Heavy blanks lie in rows on the 3 mm top sheet of a folded stainless table. Unsupported, the sheet would sag and the robot would miss its grip height. One of these parts lies under each row.

Requirements, measured from the underside of the top sheet:
- It spans between the table's two side walls, whose inner faces are 764 mm apart.
- The bends between top and sides have an inside radius of 4 mm.
- The fullest row has five blanks of 100 N each, spread along the span.
- The row may sag by 1 mm at most.
- The table's front opening begins 116 mm below the sheet; the part should not show there.
- Coolant drips on it, and it is never cleaned.
- 450 are needed a year.

A plate on edge is the simplest stiffener here. I make it of 304 like the table, so that it welds without a mixed joint and doesn't rust under coolant. It is laser-cut flat, with no folds.

The plate is 763 mm long, 3 mm thick and 50 mm high, so it ends 66 mm above the front opening's edge. Taken alone, on simple supports 764 mm apart, it bears 500 x 764 / 8 ÷ (3 x 50² / 6) = 38 MPa. The sag is 5 x 500 x 764³ / (384 x 193,000 x 31,250) = 0.48 mm, under half the limit. A folded angle would be stiffer sideways, but the top sheet already holds the upper edge.

Both upper corners are cut off by 8 x 8 mm. Square corners would foul the 4 mm bends and keep the rib off the sheet.

The plate has 0.5 mm of play at each end. At the full 764 mm, a table folded 0.8 mm narrow, which is ordinary at this width, wouldn't let it in; at 763 mm it still goes in, with 0.2 mm to spare. The welds bridge the gap.

The part in FreeCAD (millimetres):

```python
"""Table rib. Z points up from the floor; the underside of the top sheet lies at z = 949."""

import FreeCAD as App
import Part
from FreeCAD import Vector

SHEET = 3
TABLE_LEFT = -404
TABLE_RIGHT = 368
TABLE_TOP = 960
GRID_THICK = 8
TABLE_RIB_HIGH = 50
TABLE_RIB_PLAY = 0.5  # at each end, for a table folded narrow; the welds bridge it


def upright_plate(points, y0, thick):
    corners = [Vector(x, y0, z) for x, z in points]
    face = Part.Face(Part.makePolygon(corners + corners[:1]))
    return face.extrude(Vector(0, thick, 0))


HOOD_TOP = TABLE_TOP - GRID_THICK

x0, x1, top = TABLE_LEFT + 1 + SHEET + TABLE_RIB_PLAY, TABLE_RIGHT - 1 - SHEET - TABLE_RIB_PLAY, HOOD_TOP - SHEET
rib = upright_plate([(x0, top - TABLE_RIB_HIGH), (x1, top - TABLE_RIB_HIGH), (x1, top - 8), (x1 - 8, top), (x0 + 8, top), (x0, top - 8)], -SHEET / 2, SHEET)

result = rib
Part.show(result)
```
